Stones must not fly out between a flail head's rear wall and the ground roller behind it. Design the piece that closes this gap; we need 60 a year.

Points are (u, v) from the rotor's axis, u rearward, v up. The wall ends in an upright lip with its rear face at u = 306 and its lower edge at v = -80. Four M8 bolts at y = ±128 and ±384 hold the piece, under a steel strip that reaches 14 mm above and below them.

The roller is 102 mm in diameter and has four places: (290, -149), (311, -172), (336, -189) and (364, -201). For these the bolts move to v = 0, -22, -44 and -66. Leave no more than 20 mm to the roller, but never touch it. Brackets stand at y = ±411. Roots and clods push through from either side, and it is wet and dirty.

A steel edge this close to the roller would bend at the first root and then jam it. Natural rubber gives way and springs back, and it stands tearing. Toward the rotor the lip backs it, so there only its last 8, 30, 52 and 74 mm give way at the four places. At the first, a clod thicker than 19 mm can still wedge between the roller and the lip. I take 6 mm sheet.

The flap is a plain rectangle, 800 mm wide, which leaves 11 mm to each bracket. It reaches 14 mm above the bolts, level with the strip, and 88 mm below them. Measured to the roller, the gaps at the four places are about 13, 11, 11 and 19 mm, so one flap serves every height and only its bolts move.

Four 9 mm holes take the M8 bolts. The strip spreads their pressure, so the rubber needs no eyelets. Corners have 3 mm radii.

It is cut from sheet by water jet, as a laser would char the rubber's edges. At 60 a year a cutting die or a mould would not pay.

CAD program (build123d, mm):

```python
"""Rear flap, at the roller's first place. x = 0 is its front face, on the lip at u = 306, and x runs rearward; y runs across, and z is v."""

from build123d import *

CLEAR = {6: 6.6, 8: 9, 10: 11, 12: 13.5, 16: 17.5}  # clearance holes, ISO 273 medium
BOLT_EDGE = 14
FLAP_T = 6
FLAP_W = 800
FLAP_END = -88
FLAP_BOLT_V = 0
FLAP_BOLT_Y = (-384, -128, 128, 384)


def holes(d, *points):
    with Locations(*[(p[0], p[1]) for p in points]):
        Circle(d / 2, mode=Mode.SUBTRACT)


v0 = FLAP_END
t = FLAP_T

v1 = FLAP_BOLT_V + BOLT_EDGE
with BuildPart() as sheet:
    with BuildSketch(Plane.YZ):
        with Locations((0, (v0 + v1) / 2)):
            RectangleRounded(FLAP_W, v1 - v0, 3)
        holes(CLEAR[8], *[(y, FLAP_BOLT_V) for y in FLAP_BOLT_Y])
    extrude(amount=t)

result = sheet.part
```
